- Closes the crank-side bearing of a reel's spool, and is the fixed stop for the end of the spool's spindle.
- Datum: the rim of the bearing bush, 11.7 mm across, on which the cap seats.
- Bush: M8 × 0.5 thread from 0.8 to 3.5 mm below the rim, with an 8.2 mm bore above it.
- Spindle end: 3.5 mm below the rim. A loose bronze shim, 0.3 mm thick and 7 mm across, lies between it and the cap.
- Thrust from the spindle: up to 150 N.
- The owner takes it out by hand to oil the bearing, after removing the drag wheel, whose points sweep 5.4 mm above the rim, and 4.3 mm when it is screwed fully in.
- Salt spray; bright look.
- 5,000 a year.

Since this cap is a fixed stop, it screws down hard on the bush's rim, and its length sets the spindle's place. The plug reaches 3.2 mm below the rim, which leaves exactly the shim's 0.3 mm.

The thread is 2.4 mm long. At 150 N it shears at about 5 MPa, even if only half of it is counted as solid. Above it the plug is relieved to 7.2 mm for 0.8 mm, where the bush has no thread either, so the head can seat fully.

The head is 12.6 mm across and covers the rim. It is only 1.6 mm high, 2.7 mm under the drag wheel's points at their lowest. A diamond knurl lets wet fingers turn so low a head.

All of it is turned, threaded and knurled from C360 brass bar, which cuts cleanly, and then chromed.

The model, in FreeCAD:

```python
"""Head cap."""

from math import cos, pi, radians, sqrt

import FreeCAD as App
import Part
from FreeCAD import Vector

EDGE = 0.3
LIP = 0.6
DIAMOND_PITCH, DIAMOND_DEPTH = 1.1, 0.25  # the head's knurl
HOUSING_Z = 59
SPINDLE_ENDS = (-59, 56.1)
SHIM_T = 0.3
PLUG_D = 8
PLUG_RELIEF = 0.8
HEAD_CAP_D, HEAD_CAP_H, HEAD_CAP_Z = 12.6, 1.6, HOUSING_Z + LIP


def rod(d, z0, z1):
    return Part.makeCylinder(d / 2, z1 - z0, Vector(0, 0, z0))


def diamond_knurl(body, d, z0, z1):
    """V grooves that lean 30 degrees each way."""
    origin, x_axis, z_axis = Vector(0, 0, 0), Vector(1, 0, 0), Vector(0, 0, 1)
    side = 2 * DIAMOND_DEPTH
    length = (z1 - z0) / cos(radians(30)) + side
    count = round(pi * d / DIAMOND_PITCH)
    for lean in (30, -30):
        groove = (
            Part.makeBox(side, side, length, Vector(-side / 2, -side / 2, -length / 2))
            .rotated(origin, z_axis, 45)
            .rotated(origin, x_axis, lean)
            .translated(Vector(d / 2 + side / sqrt(2) - DIAMOND_DEPTH, 0, (z0 + z1) / 2))
        )
        grooves = [groove.rotated(origin, z_axis, lean / 20 + i * 360 / count) for i in range(count)]
        body = body.cut(grooves)
    return body.removeSplitter()


finished = True

low = SPINDLE_ENDS[1] + SHIM_T - HEAD_CAP_Z
result = rod(HEAD_CAP_D, 0, HEAD_CAP_H).multiFuse([
    rod(PLUG_D - PLUG_RELIEF, -PLUG_RELIEF, 0),
    rod(PLUG_D, low, -PLUG_RELIEF),
])
end_edges = [
    e for e in result.Edges
    if e.CenterOfMass.z > HEAD_CAP_H - 1e-4 or e.CenterOfMass.z < low + 1e-4
]
result = result.makeChamfer(EDGE, end_edges)
if finished:
    result = diamond_knurl(result, HEAD_CAP_D, 0, HEAD_CAP_H)

Part.show(result)
```
